At each end of its travel, a scanner's carriage runs into a rubber block on the bridge. The block needs a threaded seat on the bridge's tube, whose 4 mm wall is too thin for the screws.

1. Datum: on the tube's front face, midway between the two screws. x runs along the bridge toward its end, z up.
2. The block has a steel back, 90 × 58 × 8 mm, which must sit 10 mm in front of the tube. Two M6 × 16 screws pass through it at x = ±25, z = 0. It reaches from z = -39 to z = 19.
3. Worst push: 3.1 kN along x, about 35 mm in front of the seat, at z = -10.
4. A gear rack ends at x = -55. A rail's seat begins at z = 24. The tube's flat ends at z = -18.
5. The tube is mild steel and is painted as a weldment.
6. Ten a year.

The seat is a piece of S235 flat bar, 100 × 30 × 10 mm, welded to the tube.

Its 10 mm thickness puts the block's back where it belongs and gives the screws 8 mm of thread after the 8 mm back. Shared by two M6 screws, the push is 1,550 N each. It passes 10 mm below them, which adds 3,100 × 10 / 50 = 620 N up or down on each. Together that is 1,670 N, or about 83 N/mm² of shear on 20 mm². The push also tips the block about the far edge of its back, which pulls the nearer screw with at most 3,100 × 35 / 70 = 1,550 N, or 77 N/mm² of tension.

The 30 mm height keeps the seat 3 mm inside the flat of the tube below and 9 mm clear of the rail's seat above, which leaves room for the welds. At 100 mm long it stops 5 mm short of the rack and reaches 25 mm beyond the middle of each screw.

It is sawn from bar, then drilled and tapped right through in a jig. The threads are masked for painting.

CAD program (OpenSCAD, mm):

```openscad
// Stop seat. It lies on the tube's face at z = 0: here y is up (the brief's z), and z points out from the tube.

$fn = 96;

SEAT_T = 10;
STOP_SCREWS = 50;
STOP_SEAT = [100, 30, SEAT_T];
SIDES = [1, -1];
STOP_HOLES = [for (s = SIDES) [s * STOP_SCREWS / 2, 0]];
d = 6;
eps = 0.01;

module plate(size, holes, d) {
    difference() {
        translate([-size[0] / 2, -size[1] / 2, 0])
            cube(size);
        for (p = holes)
            translate([p[0], p[1], -eps])
                cylinder(d = d, h = size[2] + 2 * eps);
    }
}

plate(STOP_SEAT, STOP_HOLES, d);
```
